- Closes the strip above a wire mesh panel in the rear wall of a machine guard, about 2 m above the floor.
- The gap is 208 mm wide, between two uprights of 40 mm slotted profile, and 120 mm high, from the mesh opening to the underside of the top rail.
- One upright can take M8 screws through it, 60 and 100 mm below the top rail. The other offers no fixing here.
- The mesh has two layers of 4 mm wire. It is slid down between the uprights before the top rail goes on, and its upper edge must be held, up to 12.2 mm deep.
- Load: a 200 N push by hand at any point.
- Indoors, dry.
- 12 a year.

The part fills a gap and grips an edge, and a wide slotted profile does both as it comes. The 40 x 120 mm section fills the height in one piece, and its 8.2 mm slot takes the mesh's 8 mm. It drops onto the mesh from above, before the top rail closes the frame.

It is cut to 208 mm. The three cores are tapped M8, 24 mm deep, at both ends, though only two at one end are used. They take two screws, 40 mm apart.

The other end only butts against its upright, so a push there has the full length as its lever: 200 N × 208 mm = 42 N·m. Against the edge of the 40 mm wide end, 20 mm from the screws, that pulls each with 42 / 0.02 / 2 = 1,050 N. An M8 with 19 mm in the core holds that.

The profile is anodised and needs no paint.

CAD program (FreeCAD, mm):

```python
"""Rear header, drawn on end: z runs along its length, y points up, and the underside of the top rail is y = 60."""

import FreeCAD as App
import Part
from FreeCAD import Vector

X, Y, Z = Vector(1, 0, 0), Vector(0, 1, 0), Vector(0, 0, 1)
BOTH = (-1, 1)
SLOT_MOUTH, SLOT_LIP, SLOT_FLOOR, SLOT_ROOM, CORE = 8.2, 4.5, 12.25, 20, 6.8  # slot I8
P = 40  # profile grid
CORE_THREAD = 24  # depth of the M8 thread in a profile's core
REAR_POST_Y, SHORT_POST_Y = 623, 375

length = REAR_POST_Y - SHORT_POST_Y - P
w, h = P, 3 * P
ys = (-P, 0, P)

bar = Part.makeBox(w, h, length, Vector(-w / 2, -h / 2, 0))
bar = bar.makeFillet(2, [e for e in bar.Edges if abs(e.tangentAt(e.FirstParameter).z) > 0.99])

# Slots I8 all round, a core hole in each cell, and a void between cells.
half = [(SLOT_MOUTH / 2, 0), (SLOT_MOUTH / 2, SLOT_LIP), (SLOT_ROOM / 2, SLOT_LIP), (SLOT_ROOM / 2, 7.5), (SLOT_ROOM / 2 + 7.5 - SLOT_FLOOR, SLOT_FLOOR)]
points = [Vector(u, v, 0) for u, v in half + [(-u, v) for u, v in reversed(half)]]
slot = Part.Face(Part.makePolygon(points + points[:1])).extrude(Z * length)
mouths = [(Vector(0, s * h / 2, 0), 90 + 90 * s) for s in BOTH] + [(Vector(s * w / 2, y, 0), 90 * s) for y in ys for s in BOTH]
cuts = [slot.transformed(App.Placement(origin, App.Rotation(Z, angle)).toMatrix()) for origin, angle in mouths]
cuts += [Part.makeCylinder(CORE / 2, length, Vector(0, y, 0)) for y in ys]
cuts += [Part.makeBox(22, 13, length, Vector(-11, y + P / 2 - 6.5, 0)) for y in ys[:-1]]
bar = bar.cut(cuts)

threads = [Part.makeCylinder(8 / 2, CORE_THREAD, Vector(0, y, z)) for y in ys for z in (0, length - CORE_THREAD)]
result = bar.cut(threads)
Part.show(result)
```
